A coloured trim piece that fills an arch in the white side cover of a pool robot and closes the belt space behind it.

Positions: x outward from the robot's middle plane, y from the middle of the arch, z from the ground.

- The arch runs from y = ±106, z = 19 up to y = ±66, z = 69, with 12 mm radii at its upper corners. The cover's face beside it lies at x = 207 to 208.
- Behind it, the belt space has a floor that ends at x = 200, z = 14 to 17.
- A toothed belt runs along y in that space, with its lower run at z = 21 to 25.5 and its upper run at z = 69.5 to 74. Its outer edge lies at x = 199, and can wander out to a flange at x = 201.2.
- Fixing points are shared with the cover: bosses with faces at x = 198.5, at y = ±93, z = 55. The cover's own feet press toward them at x = 201, under 3.5 mm screws.
- No load beyond handling and bumps.
- It must come away with the cover's screws, and add none.
- Full sun, chlorinated water.
- Quantity: 30,000 a year.

A separate moulding gives the second colour without paint, which would wear on pool walls. ASA keeps that colour in the sun.

The piece is a shallow tray with a wall of about 2.5 mm. Its outline follows the arch 0.2 mm inside it at the back; draft on both pieces opens the seam to about half a millimetre at the front. The face lies at x = 208.5, nearly level with the cover around it. Below z = 35 it slopes back.

The screws stand outside the arch, behind the cover. An ear on each side therefore reaches out under the cover to y = 98.6. It is 2.5 mm thick, exactly the space between boss and cover foot, so the cover's two lower screws clamp it. A 3.9 mm hole lets the screw pass.

The tray is open at the back and the ears lie behind its rim, so a plain two-part tool makes it.

The ears pass between the belt's two runs, but the rim crosses the lower run near y = ±100. At x = 201, where the rest of the rim stands, a belt that has wandered out to its flange at x = 201.2 would rub on it by 0.2 mm. Below z = 30 the rim is therefore cut back to x = 202, which leaves the belt 0.8 mm. The slit between the rim and the end of the belt space's floor is 2 mm wide for that, instead of 1 mm.

The model, in CadQuery:

```python
"""Coloured tray in the side cover."""

import math
import cadquery as cq

BOTH = (1, -1)
WALL, DRAFT = 2.5, 1.0
GAP = 0.4
CLEAR = 3.9
COVER_BACK = 203.5
COVER_SCREWS = [(s * y, z) for y, z in ((64, 109.5), (93, 55)) for s in BOTH]
INSERT = [(107.6, 17, 2), (66, 69, 12), (-66, 69, 12), (-107.6, 17, 2)]  # corners (y, z, radius), counter-clockwise
INSERT_X, INSERT_CREASE, INSERT_HEEL = 208.5, 35, 205.5
RIM_CUT_X, RIM_CUT_Z = 202, 30  # the rim's back below that height, clear of the belt's lower run


def lean(height, draft=DRAFT):
    return abs(height) * math.tan(math.radians(draft))


def outline(x, inset):
    """The insert's rounded outline at x, moved inward by inset."""
    spots, turns = [cq.Vector(y, z) for y, z, _ in INSERT], []
    for k, (_, _, radius) in enumerate(INSERT):
        come = (spots[k] - spots[k - 1]).normalized()
        go = (spots[(k + 1) % len(spots)] - spots[k]).normalized()
        spot = spots[k] + cq.Vector(0, 0, 1).cross(come + go) * (inset / (1 + come.dot(go)))
        run = max(radius - inset, 0.2) * math.tan(come.getAngle(go) / 2)
        turns.append((spot - come * run, spot + go * run))
    wire = cq.Workplane("YZ", origin=(x, 0, 0)).moveTo(turns[-1][1].x, turns[-1][1].y)
    for start, end in turns:
        wire = wire.lineTo(start.x, start.y).tangentArcPoint((end.x, end.y), relative=False)
    return wire.close().val()


def insert_body(inset=0.0):
    start, end = back - inset, 212
    edge = inset + GAP / 2
    body = cq.Solid.makeLoft([outline(start, edge), outline(end, edge + lean(end - start))], True)
    facets = (
        cq.Workplane("XZ")
        .polyline([(back - 2, 12), (INSERT_HEEL, 12), (INSERT_X, INSERT_CREASE), (INSERT_X, 90), (back - 2, 90)])
        .close()
        .extrude(130, both=True)
        .edges(cq.selectors.NearestToPointSelector((INSERT_X, 0, INSERT_CREASE)))
        .fillet(3)
        .translate((-inset, 0, 0))
    )
    return cq.Workplane(obj=body).intersect(facets)


back = COVER_BACK - WALL
ears = [(y, z) for y, z in COVER_SCREWS if z < 80]  # the lower bosses leave room for the tray's ears

tray = insert_body()
for y, z in ears:
    tray = tray.union(
        cq.Workplane("YZ", origin=(back - WALL, y * 0.9, z))
        .rect(abs(y) * 0.32, 12)
        .extrude(WALL)
        .edges("|X")
        .fillet(3)
    )
tray = tray.cut(insert_body(WALL))
tray = tray.cut(cq.Workplane("YZ", origin=(back, 0, 0)).pushPoints(ears).circle(CLEAR / 2).extrude(-4))
tray = tray.cut(  # room for the belt
    cq.Workplane("XY", origin=(back - 1, 0, 12))
    .box(RIM_CUT_X - back + 1, 260, RIM_CUT_Z - 12, centered=(False, True, False))
)

result = tray
```
